- A burner's air pipe draws 118 to 260 L/s of clean cabinet air, at up to about 40 °C, through its open mouth. This part shapes that mouth.
- Two pitot probes stand only 31 mm inside the part's inner face and prove the flow, so the stream must be even there.
- Suction lost at the mouth also pulls on the fuel jets and the process lines, and must stay low. The velocity head in the pipe is 124 to 600 Pa.
- Inner face: lies on a flange 150 mm across and 5 mm thick, bore 102.3 mm, with four M4 threads on a 136 mm circle, at 45° to the upright.
- Outer face: carries a flat screen, 150 mm across and 1.5 mm thick, held by the same four M4 × 20 screws.
- The part comes off with hand tools.
- Quantity: 100 a year.

Air that turns round a sharp edge breaks away from the wall, and the probes are too close for it to settle. A sharp mouth would also cost about half a velocity head, 0.5 × 600 = 300 Pa at full draught. So the bore of 102.3 mm, flush with the flange, opens through a 12 mm radius to 126.3 mm.

The ring is 13 mm thick: the radius and 1 mm of straight bore. Under a 1.5 mm screen that leaves 20 − 14.5 = 5.5 mm of screw, enough to fill the flange's 5 mm thread.

Outside it measures 150 mm, like its neighbours. The four 4.5 mm holes lie in the flat rim, 2.6 mm clear of the radius, so the screen is clamped on a full face.

Only cool, clean air passes here and nothing is welded on, so it need not be stainless. I turn it from a laser-cut ring of 6061-T6, which cuts easily, and drill it in a jig.

CAD program (CadQuery, mm):

```python
"""Intake bell. Rounds the pipe's mouth: the flow is even at the pitot probes, and the suction on the fuel jets and process lines stays low."""

import cadquery as cq

CLEAR = {4: 4.5, 5: 5.5, 6: 6.6, 8: 9}
EDGE = 0.5
PIPE_D, PIPE_WALL = 114.3, 6
BORE_R = PIPE_D / 2 - PIPE_WALL
MOUTH_D = 150
MOUTH_CIRCLE = 136
BELL_T, BELL_R = 13, 12

bell = (
    cq.Workplane("XY")
    .circle(MOUTH_D / 2)
    .extrude(BELL_T)
    .edges("%CIRCLE")
    .chamfer(EDGE)
    .faces(">Z")
    .workplane()
    .hole(2 * BORE_R)
    .faces(">Z")
    .edges(cq.selectors.RadiusNthSelector(0))
    .fillet(BELL_R)
    .faces(">Z")
    .workplane()
    .polarArray(MOUTH_CIRCLE / 2, 45, 360, 4)
    .hole(CLEAR[4])
)

result = bell
```
